The steering gearmotor of a small robot stands above its kingpin, face down. Four of these parts hold it there.

- They fill the 93 mm between a steel plate and the gearbox's face.
- Four M6 screws run from the gearbox through to the plate, on a 46 mm square about the kingpin's axis.
- On that axis a bearing housing of 52 mm diameter rises 46 mm above the plate. A coupling of 50 mm diameter turns above it.
- The gearbox's reaction is 40 Nm, and 55 Nm when the coupling slips.
- Damp air, some spray. Weight matters.
- Twenty a year, four to a robot.

The housing limits the thickness. The screws stand 32.5 mm from the axis, so a 12 mm pillar clears the 52 mm housing by 0.5 mm, and no thicker bar fits. I face bright 7075-T6 bar to 93 mm and drill it 6.6 mm from both ends, as the hole is long for its width. Anodising keeps spray off.

At 55 Nm each pillar takes 55 / (4 × 0.0325) = 423 N across its top. Held at both ends, it is bent with 423 × 93 / 2 = 19.7 Nm. That is about 128 MPa in the full section and about 176 MPa at the chamfered ends. The screws' clamping adds to it: about 9 kN each, on the 55.5 mm² of a chamfered end, is 162 MPa more. That makes 338 MPa. Pillars of 6061, which yields at 276 MPa, would be 62 MPa over. So the bar is 7075-T6, which yields at about 480 MPa, 142 MPa above the sum, and adds 3 g a robot. The pillars are still to be tried with the coupling slipping. Only heat-treated steel would give more, as S355 yields at 355 MPa, but it adds 148 g a robot.

The model, in build123d:

```python
"""Motor pillar."""

from collections import namedtuple
from functools import cache
from build123d import *

SIDES = (1, -1)  # left, right
TYRE_R = 150
BOLT_SQUARE = 46  # the gearbox's four screws
KINGPIN_TOP = 195
PILLAR_D = 12  # bar of 7075-T6, as 6061 would yield
TUBE = 25
FRAME_TOP = 300
CLEAR = {3: 3.4, 4: 4.5, 5: 5.5, 6: 6.6, 8: 9}
Motor = namedtuple("Motor", "width nose tail thick can can_l can_z boss boss_h shaft shaft_l key holes screw deep")


def square(x, y=None):
    """The corners of a rectangle about the origin."""
    return tuple((a * x / 2, b * (y or x) / 2) for a in SIDES for b in SIDES)


BIG_MOTOR = Motor(64, 34, 76, 35, 48, 75, -10.5, 24, 1, 16, 22, None, square(BOLT_SQUARE), 6, 14)
FRAME_LOW = FRAME_TOP - TUBE
STEER_FACE = TYRE_R + KINGPIN_TOP + 1 + BIG_MOTOR.shaft_l


def section(points, edge=0.5):
    """Half the section of a round piece through (radius, z), with its outer corners chamfered."""
    corners = [Vector(*p) for p in points]
    area = sum(a.cross(b).Z for a, b in zip(corners, corners[1:] + corners[:1]))
    outline = []
    for a, b, c in zip(corners[-1:] + corners, corners, corners[1:] + corners[:1]):
        u, v = (a - b).normalized(), (c - b).normalized()
        if edge and b.X > 0 and abs(u.dot(v)) < 0.01 and v.cross(u).Z * area > 0 and min((a - b).length, (c - b).length) > 2.4 * edge:
            outline += [b + u * edge, b + v * edge]
        else:
            outline.append(b)
    with BuildSketch(Plane.XZ) as half:
        Polygon(*[(p.X, p.Y) for p in outline], align=None)
    return half.sketch


def turned(points, edge=0.5):
    with BuildPart() as piece:
        revolve(section(points, edge), Axis.Z)
    return piece.part


def sleeve(bore, outside, length, edge=0.4):
    return turned([(bore / 2, 0), (outside / 2, 0), (outside / 2, length), (bore / 2, length)], edge)


@cache
def make_motor_pillar():
    return sleeve(CLEAR[6], PILLAR_D, STEER_FACE - FRAME_LOW)


result = make_motor_pillar()
```
